Two clamps ride on rails under a robot gripper's cross beams. One slides; the other must stay put. This part closes the beams' ends on one side and holds the second clamp still.

Positions are x and z from the tool flange's centre; everything meets this part's inner face in one plane.
- Beam ends, 40 × 80 mm, centred at x 252 and −245, z −227. Each has two M8 threads, 20 mm above and below its centre.
- The clamp's top plate shows a 15 mm thick edge, centred at z −304.5. It can take threads from x 300 to 400.
- The clamp pulls square to the plane with up to 1.4 kN each time the arm swings.
- The clamp's front plate begins at x 470.

Made for 400 grippers a year, used in dusty, damp halls.

The job is to tie three edges in one plane, so a single flat plate does it, 15 mm thick in 6061-T6.

Its main strip follows the beams, from z −187 to −267. Only at the front, between x 300 and 400, does a tab drop to z −318 to reach the clamp's top plate. Two M8 screws at x 320 and 380 hold that edge, and four more go into the beams.

The clamp's pull bends the tab outward about the front beam. At the beam's edge the lever is 350 − 272 = 78 mm and the plate is about 83 mm high, so the stress is 1,400 × 78 / 3,110 = 35 MPa. A 60 × 30 mm slot lies above the tab's screws, where the plate is 131 mm high and can spare it.

The plate is cut by laser, and its screw holes are made in a jig so that beams and clamp line up. Edges are broken with a chamfer mill, and it is clear-anodised.

The part in build123d (millimetres):

```python
"""Side plate."""

import math
from typing import NamedTuple
from build123d import *

CUT = Mode.SUBTRACT
PITCH = {3: 0.5, 4: 0.7, 5: 0.8, 6: 1, 8: 1.25, 10: 1.5, 12: 1.75, 16: 2, 18: 1.5, 20: 2.5, 22: 1.5, 24: 3}
CLEAR = {3: 3.4, 4: 4.5, 5: 5.5, 6: 6.6, 8: 9, 10: 11, 12: 13.5, 16: 17.5, 20: 22, 24: 26}
HEAD_SEAT = {5: 10, 6: 11, 8: 15, 10: 18, 12: 20, 16: 26}


class Holes(NamedTuple):
    """Like holes in one face, whose normal points out of the metal. kind: drill, tap or ream; seat: a counterbore's diameter and depth; fine: a fine thread's pitch."""
    face: Plane
    at: list
    d: float
    depth: float
    kind: str = "drill"
    through: bool = True
    seat: tuple = None
    fine: float = None

    @property
    def pitch(self):
        return self.fine or PITCH.get(self.d, 0)


def cleared(face, at, size, depth, sunk=0):
    return Holes(face, at, CLEAR[size], depth, seat=(HEAD_SEAT[size], sunk) if sunk else None)


def grid(us, vs):
    return [(u, v) for u in us for v in vs]


def both(size):
    return -size, size


def right(y, x=0, z=0):
    return Plane((x, y, z), (1, 0, 0), (0, -1, 0))


SPACER_HEIGHT = 172
PLATE_T = 15
BEAM = (40, 80)
BEAMS_X = (252, -245)
BEAM_END = 300
BEAM_CORES = grid([0], both(20))
BEAM_TOP = -SPACER_HEIGHT - PLATE_T
BEAM_Z, BEAM_BOTTOM = BEAM_TOP - BEAM[1] / 2, BEAM_TOP - BEAM[1]
CARRIAGE = (44, 76, 30)
UNIT_TOP = BEAM_BOTTOM - CARRIAGE[2]
SIDE_PLATE_END = 400
SIDE_SCREWS = (320, 380)
SIDE_PLATE_HOLES = [cleared(right(-BEAM_END - PLATE_T), [(x, BEAM_Z + v) for x in BEAMS_X for _, v in BEAM_CORES] + grid(SIDE_SCREWS, [UNIT_TOP - PLATE_T / 2]), 8, PLATE_T)]


def prism(face, corners, height, radius=0, taper=0, mode=Mode.ADD):
    """Extrudes a polygon with rounded corners from a face."""
    with BuildSketch(face) as outline:
        with BuildLine():
            Polyline(*corners, close=True)
        make_face()
        if radius:
            fillet(outline.vertices(), radius)
    shape = outline.sketch.face()
    shape = shape if shape.normal_at().dot(face.z_dir) * height > 0 else -shape
    extrude(shape, abs(height), taper=taper, mode=mode)


def turned(profile, face=Plane.XY, blends=(), mode=Mode.ADD):
    """Revolves (radius, height) corners about the face's normal. blends: (corner number, radius)."""
    with BuildSketch(Plane(face.origin, face.x_dir, -face.y_dir)) as half:
        with BuildLine():
            Polyline(*profile, close=True)
        make_face()
        for corner, radius in blends:
            fillet(half.vertices().sort_by_distance((*profile[corner], 0))[0], radius)
    revolve(half.sketch, Axis(face.origin, face.z_dir), mode=mode)


def pilot_hole(h):
    """Diameter and full depth of the drill that goes first."""
    if h.kind == "tap":
        return round(h.d - h.pitch + 0.01, 1), h.depth + 3 * h.pitch
    return (h.d - 0.3, h.depth + 0.5) if h.kind == "ream" else (h.d, h.depth)


def drill(*patterns):
    cutters = []
    for h in patterns:
        core, deep = pilot_hole(h)
        mouth = [(h.seat[0] / 2, 0), (h.seat[0] / 2, -h.seat[1]), (h.d / 2, -h.seat[1])] if h.seat else [(h.d / 2, 0)]
        run_out = [(core / 2, -h.depth), (core / 2, -deep)] if core < h.d else []
        end = [(0, -h.depth)] if h.through else [*run_out, (0, -deep - core / 2 * math.tan(math.radians(20)))]
        with BuildPart() as cutter:
            turned([(0, 0), *mouth, (h.d / 2, -h.depth), *end])
        cutters += [h.face.location * Pos(u, v) * cutter.part.solid() for u, v in h.at]
    add(cutters, mode=CUT)


rear, low = BEAMS_X[1] - BEAM[0] / 2, UNIT_TOP - PLATE_T - 6
with BuildPart() as plate:
    prism(right(-BEAM_END), [(rear, BEAM_TOP), (rear, BEAM_BOTTOM), (270, BEAM_BOTTOM), (300, low), (SIDE_PLATE_END, low), (SIDE_PLATE_END, BEAM_BOTTOM), (SIDE_PLATE_END - 30, BEAM_TOP)], PLATE_T, 6)
    with BuildSketch(right(-BEAM_END, 335, -255)):
        SlotOverall(60, 30)
    extrude(amount=PLATE_T, mode=CUT)
    drill(*SIDE_PLATE_HOLES)

result = plate.part
```
